In a dough mixer the spiral's shaft also drives the bowl, through a roller chain. Design the driving sprocket. Heights count up from its lower seat.

- Shaft 30 mm, with a parallel key 8 x 7 x 22 standing 3 mm proud.
- It stands on a bearing's inner ring of 50 mm outside diameter, and a pulley hub presses on it from above at height 28 mm.
- The bearing's housing, 100 mm outside and 80 mm inside, rises 9 mm above the seat. A retaining ring in it leaves a 71 mm opening.
- Chain 08B-1, 14 mm wide over its plates, with its middle at height 24.4 mm. It drives a 38-tooth wheel, which must turn 2.4 to 2.7 times slower.
- 15.6 Nm at up to 248 rpm, reversible, with sudden stops; grease and some flour.
- 300 a year.

Fifteen teeth against 38 give 2.53, inside the range. The pitch radius is 30.5 mm, so 15.6 Nm is about 510 N of chain pull.

The housing decides the shape. Teeth set low would run the chain into its rim, so they sit at the top of a 20.8 mm hub. The chain's lower edge is then at 17.4 mm, about 8 mm above the housing. The hub is 45 mm across: it passes the retaining ring and bears only on the inner ring.

I turn it from C45 and mill the teeth, 7.2 mm wide with tapered sides that lead the chain's plates on. With so few teeth, each one meets the chain often, so they are induction hardened, and the bore is ground afterwards. The keyway is broached right through to 3.3 mm depth. In the 45 mm hub that leaves nearly 4 mm of metal outside it, and more than 7 mm under the tooth roots.

The part in FreeCAD (millimetres):

```python
"""Spiral sprocket."""

from math import acos, atan2, cos, hypot, pi, radians, sin, sqrt, tan

import FreeCAD as App
import Part
from FreeCAD import Vector

BORE = 30
KEY_W = 8
KEY_TOP = 3.3
PITCH = 12.7
ROLLER = 8.51
TOOTH_W = 7.2
SMALL_Z = 15
ROLLER_SEAT, TOOTH_TIP, TOOTH_TAPER, TAPER_ANGLE = 4.35, 2.2, 3, 15  # the teeth end 2.2 outside the pitch circle, and their sides taper from 3 inside it
SPROCKET_L = 28
SPROCKET_HUB = 45
PIN_D = 8
PIN_Z = 12


def keyed_bore(d=BORE):
    key = Part.makeBox(d / 2 + KEY_TOP, KEY_W, 200, Vector(0, -KEY_W / 2, -100))
    return Part.makeCylinder(d / 2, 200, Vector(0, 0, -100)).fuse(key)


def pitch_radius(z):
    return PITCH / 2 / sin(pi / z)


def polar(r, angle):
    return Vector(r * cos(angle), r * sin(angle), 0)


def flank_arc(start, end, radius):
    """An arc that bulges to the right on its way from start to end."""
    chord = end - start
    sagitta = radius - sqrt(radius**2 - (chord.Length / 2) ** 2)
    right = Vector(chord.y, -chord.x, 0).normalize()
    return Part.Arc(start, (start + end) * 0.5 + right * sagitta, end).toShape()


def tooth_outline(z):
    """The roller seats, each with its two flanks and the next tip. Seating angle and flank radius lie within ISO 606."""
    roller, top = pitch_radius(z), pitch_radius(z) + TOOTH_TIP
    seating, flank = 135 - 90 / z, 0.14 * ROLLER * (z + 2)
    way_x, way_y = cos(pi - radians(seating / 2)), sin(pi - radians(seating / 2))
    root_x, root_y = roller + way_x * ROLLER_SEAT, way_y * ROLLER_SEAT
    centre_x, centre_y = roller + way_x * (ROLLER_SEAT + flank), way_y * (ROLLER_SEAT + flank)
    root, root_angle = hypot(root_x, root_y), atan2(root_y, root_x)
    centre = hypot(centre_x, centre_y)
    tip_angle = atan2(centre_y, centre_x) - acos((centre**2 + top**2 - flank**2) / (2 * centre * top))

    edges = []
    for k in range(z):
        a = 2 * pi * k / z
        seat_start, seat_end = polar(root, a - root_angle), polar(root, a + root_angle)
        tip_start, tip_end = polar(top, a + tip_angle), polar(top, a + 2 * pi / z - tip_angle)
        edges += [
            flank_arc(polar(top, a - tip_angle), seat_start, flank),
            Part.Arc(seat_start, polar(roller - ROLLER_SEAT, a), seat_end).toShape(),
            flank_arc(seat_end, tip_start, flank),
            Part.LineSegment(tip_start, tip_end).toShape(),
        ]
    return Part.Wire(edges)


def taper(z, r):
    """How far each side of the teeth lies back at a radius, to lead the chain's plates on."""
    return (r - pitch_radius(z) + TOOTH_TAPER) * tan(radians(TAPER_ANGLE))


def teeth(z):
    inner, outer = pitch_radius(z) - TOOTH_TAPER, pitch_radius(z) + TOOTH_TAPER
    back = taper(z, outer)
    sides = Part.makeCylinder(outer, TOOTH_W - 2 * back, Vector(0, 0, back)).multiFuse([
        Part.makeCone(inner, outer, back),
        Part.makeCone(outer, inner, back, Vector(0, 0, TOOTH_W - back)),
    ])
    return Part.Face(tooth_outline(z)).extrude(Vector(0, 0, TOOTH_W)).common(sides)


WHEEL_SHOULDER = SPROCKET_L - TOOTH_W


def fixed(wheel, pinned):
    """Bored, with a cross pin's hole or a keyway."""
    if pinned:
        bore = Part.makeCylinder(BORE / 2, 200, Vector(0, 0, -100))
        pin = Part.makeCylinder(PIN_D / 2, 200, Vector(0, -100, PIN_Z), Vector(0, 1, 0))
        return wheel.cut(bore).cut(pin)
    return wheel.cut(keyed_bore())


pinned = False

sprocket = Part.makeCylinder(SPROCKET_HUB / 2, WHEEL_SHOULDER).fuse(
    teeth(SMALL_Z).translated(Vector(0, 0, WHEEL_SHOULDER))
)

result = fixed(sprocket, pinned).removeSplitter()
Part.show(result)
```
